- Job: carry one drive motor of a 12 kg indoor robot, on its floor plate.
- Datum: plate top, below the axle line; x runs outward along the axle, z up.
- Motor: face at x = 72, body inboard, 37 mm across and 70 long, 0.2 kg. Its output shaft lies at z = 38, with a 12 mm boss 6 long. The body's centre is 7 lower, at z = 31, with six M3 threads on a 31 mm circle round it, two of them level with that centre.
- Plate: four M4 threads at x = 83 and 94, y = ±15.
- A coupling, 25 mm across, starts at x = 79. It is fitted after the bracket and forgives 1.5 mm of offset.
- A bearing unit starts at x = 110.
- Peak torque 2 N m, either way.
- 80 a year.

Torque is the main load, and it acts in the plane of the motor's face. An upright plate is stiff that way, so 2 mm steel is enough: 2 N m over six screws at 15.5 mm is 22 N each. I cut it by laser and bend it once, into an L 44 mm wide, then zinc plate it.

A 12.2 mm hole takes the motor's boss and centres the shaft, so the six 3.4 mm screw holes need not locate anything. What error remains is well inside the coupling's 1.5 mm.

The foot points outboard. Under the motor its screws would lie beneath a body only 10.5 mm above the foot, where no key fits. Outboard they are open from above until the coupling goes on. The foot ends at x = 101, 9 mm short of the bearing unit.

CAD program (FreeCAD, mm):

```python
"""Motor bracket. Here z = 0 is the ground under the wheels; the plate's top, the brief's datum, lies at z = 37."""

import math
import FreeCAD as App
import Part
from FreeCAD import Vector

UP = Vector(0, 0, 1)
LEFT = Vector(1, 0, 0)
BOTH = (1, -1)
CLEAR = {3: 3.4, 4: 4.5, 5: 5.5, 6: 6.6}  # ISO 273 medium clearance holes
WHEEL_D = 150
AXLE_Z = WHEEL_D / 2
FLOOR_Z = 32
CHASSIS_T = 5
FLOOR_TOP = FLOOR_Z + CHASSIS_T
SHEET_T = 2  # the bracket's thickness
MOTOR_X = 72
MOTOR_OFFSET = 7
MOTOR_PCD = 31
MOTOR_BOSS_D = 12
MOTOR_HOLES = [(MOTOR_OFFSET + MOTOR_PCD / 2 * math.sin(math.radians(a)), MOTOR_PCD / 2 * math.cos(math.radians(a))) for a in range(0, 360, 60)]
BRACKET_W = 44
BRACKET_SCREWS = [(MOTOR_X + x, s * 15) for x in (11, 22) for s in BOTH]


def bore(shape, d, at, along, length):
    return shape.cut(Part.makeCylinder(d / 2, length, at, along))


def folded(x0, z0, x1, z1, thickness, width):
    """L-shaped sheet with its outer corner at x0, z0, bent at an inner radius of one thickness."""
    inner = thickness
    outer = inner + thickness
    cx, cz = x0 + outer, z0 + outer  # centre of the bend

    def point(x, z):
        return Vector(x, -width / 2, z)

    def bend(r):
        k = r * math.sqrt(0.5)
        return Part.Arc(point(cx, cz - r), point(cx - k, cz - k), point(cx - r, cz)).toShape()

    edges = [
        Part.makeLine(point(x1, z0), point(cx, z0)),
        bend(outer),
        Part.makeLine(point(x0, cz), point(x0, z1)),
        Part.makeLine(point(x0, z1), point(x0 + thickness, z1)),
        Part.makeLine(point(x0 + thickness, z1), point(x0 + thickness, cz)),
        bend(inner),
        Part.makeLine(point(cx, z0 + thickness), point(x1, z0 + thickness)),
        Part.makeLine(point(x1, z0 + thickness), point(x1, z0)),
    ]
    profile = Part.Face(Part.Wire(edges))
    return profile.extrude(Vector(0, width, 0))


bracket = folded(MOTOR_X, FLOOR_TOP, MOTOR_X + 29, AXLE_Z + 14, SHEET_T, BRACKET_W)
# only the corners at the two free ends are as long as the sheet is thick
corners = [e for e in bracket.Edges if abs(e.Length - SHEET_T) < 1e-6]
bracket = bracket.makeFillet(4, corners)
bracket = bore(bracket, MOTOR_BOSS_D + 0.2, Vector(MOTOR_X, 0, AXLE_Z), LEFT, SHEET_T)  # pilots the motor
for down, y in MOTOR_HOLES:
    bracket = bore(bracket, CLEAR[3], Vector(MOTOR_X, y, AXLE_Z - down), LEFT, SHEET_T)
for x, y in BRACKET_SCREWS:
    bracket = bore(bracket, CLEAR[4], Vector(x, y, FLOOR_TOP), UP, SHEET_T)

result = bracket
Part.show(result)
```
